A toy robot needs a see-through green panel on its belly, with a raised emblem that catches the light; 100,000 are made a year. It sits in a recess of the ABS front shell, 46.2 × 24.2 mm with 5.6 mm corners. Measured from the recess's middle, the floor is a forward-bulging sphere of 51.8 mm radius centred 4.5 mm higher, and four 1.7 mm holes pass through its 1.4 mm wall at 21.6 mm to each side, 5 mm up and down. Near the middle of each short side the shell's outside curves away, and over some 9 mm its edge lies up to 0.25 mm behind that sphere. A pale sheet of 42.4 × 20.4 mm, 1.66 mm thick, curved like the floor and cut away to 2 mm diameter round the four holes, must lie between panel and floor. The panel may stand up to 4.5 mm off the floor. It is used indoors, and must stay on when a child pulls at its edge with 70 N.

The panel must be clear, bond to ABS and leave room for the sheet. I mould it in a clear grade of ABS, which takes the same solvent cement as the shell.

The front is 1.4 mm thick. Behind it a pocket 1.76 mm deep holds the sheet with 0.1 mm to spare. A rim 1.2 mm wide reaches the floor, less 0.04 mm for cement. Where the shell curves away at the short sides, the rim's outer 0.7 mm stands up to 0.3 mm clear; cement thickened with dissolved ABS must fill that slit, or a fingernail can catch in it. The rim's face is about 150 mm², so 70 N puts roughly 0.5 MPa on the joint on average, and two to three times that at the edge that is pulled. Four 1.6 mm pegs locate the panel while the cement sets.

The emblem is a kite, two 6.1 mm dots and a band along the lower edge, all 0.45 mm proud. Their bevelled edges catch light and release from the mould. The outer edge is rounded by 1.2 mm, which gives a fingernail less to pull on. The gate is at one side, low against the recess. Its stub is cut flush, since the recess leaves only 0.1 mm beside the panel.

The model, in build123d:

```python
"""Belly lens. It faces -y, with z up; the recess's middle lies at x = 0, z = 26.5."""

from functools import cache
from build123d import *

DRAFT = 1
CEMENT = 0.04
LENS_W, LENS_H, LENS_CORNER, LENS_Z = 46, 24, 5.5, 26.5
LENS_Y, LENS_PEAK, LENS_R = -24.6, 31, 55  # its front is part of a sphere
LENS_DEEP, LENS_T, LENS_RIM, LENS_PEGS = 3.2, 1.4, 1.2, ((21.6, 21.5), (21.6, 31.5))
LENS_KITE, LENS_DOT = ((0, 34.7), (8.6, 23.4), (5.6, 20.4)), (12.8, 26.5, 6.4)
LENS_BEVEL, KITE_ROUND = 0.6, 0.8
LENS_BAND, BAND_INSET = ((7.7, 19), (9.9, 21.2), (LENS_W / 2, 21.2), (LENS_W / 2, LENS_Z - LENS_H / 2)), 1.6
RELIEF = 0.45
ADD, CUT, KEEP = Mode.ADD, Mode.SUBTRACT, Mode.INTERSECT


def pairs(*points):
    """Each point and its mirror image."""
    return [(side * x, z) for x, z in points for side in (1, -1)]


def discs(d, *points):
    with BuildSketch() as s:
        with Locations(*[(p[0], p[1]) for p in map(tuple, points or [(0, 0)])]):
            Circle(d / 2)
    return s.sketch


def polygon(points, r=0):
    turn = sum(a[0] * b[1] - a[1] * b[0] for a, b in zip(points, [*points[1:], points[0]]))
    with BuildSketch() as s:
        Polygon(*(points if turn > 0 else points[::-1]), align=None)
        if r:
            fillet(s.vertices(), r)
    return s.sketch


def rect(x0, x1, z0, z1, r=0):
    return polygon([(x0, z0), (x1, z0), (x1, z1), (x0, z1)], r)


def symmetric(points, r=0):
    """A polygon from its right half."""
    return polygon([*points, *[(-x, z) for x, z in points[::-1] if x]], r)


def draw(plane, sketch, start, end, draft, mode):
    """Extrudes a sketch from start to end along the plane's normal; it narrows by the draft."""
    return extrude([plane.offset(start) * f for f in sketch.faces()], amount=abs(end - start), dir=plane.z_dir * (end - start), taper=draft, mode=mode)


def along_y(sketch, y0, y1, draft=0, mode=ADD):
    return draw(Plane.XZ, sketch, -y0, -y1, draft, mode)


def ball(centre, r, mode):
    with Locations(centre):
        Sphere(r, rotation=(0, 0, 90), mode=mode)


def patch(skin, sketch, y0, y1, draft=0):
    """What of a skin lies within a sketch: here the cutter of the sheet's pocket."""
    with BuildPart() as p:
        along_y(sketch, y0, y1, draft)
        add(skin, mode=KEEP)
    return p.part


def lens_outline(grow=0):
    return rect(-LENS_W / 2 - grow, LENS_W / 2 + grow, LENS_Z - LENS_H / 2 - grow, LENS_Z + LENS_H / 2 + grow, LENS_CORNER + grow)


@cache
def lens_ball(inset):
    with BuildPart() as p:
        ball((0, LENS_Y + LENS_R, LENS_PEAK), LENS_R - inset, ADD)
    return p.part


x, z, d = LENS_DOT
with BuildPart() as relief:
    for shape in (symmetric(LENS_KITE, KITE_ROUND), discs(d, *pairs((x, z))), symmetric(LENS_BAND) & lens_outline(-BAND_INSET)):
        along_y(shape, -16, LENS_Y - 1)
    add(lens_ball(-RELIEF), mode=KEEP)
    chamfer(relief.faces().filter_by(GeomType.SPHERE).edges(), LENS_BEVEL)
with BuildPart() as p:
    along_y(lens_outline(), -14, LENS_Y - 1, DRAFT)
    add(lens_ball(0), mode=KEEP)
    fillet(p.faces().filter_by(GeomType.SPHERE).edges(), 1.2)
    add(relief.part)
    add(lens_ball(LENS_DEEP - CEMENT), mode=CUT)
    add(patch(lens_ball(LENS_T), lens_outline(-LENS_RIM), -14, LENS_Y, DRAFT), mode=CUT)
    with BuildPart():  # pegs
        along_y(discs(1.6, *pairs(*LENS_PEGS)), -12, LENS_Y)
        add(lens_ball(LENS_T - 0.2), mode=KEEP)
        add(lens_ball(LENS_DEEP + 1.3), mode=CUT)

result = p.part
```
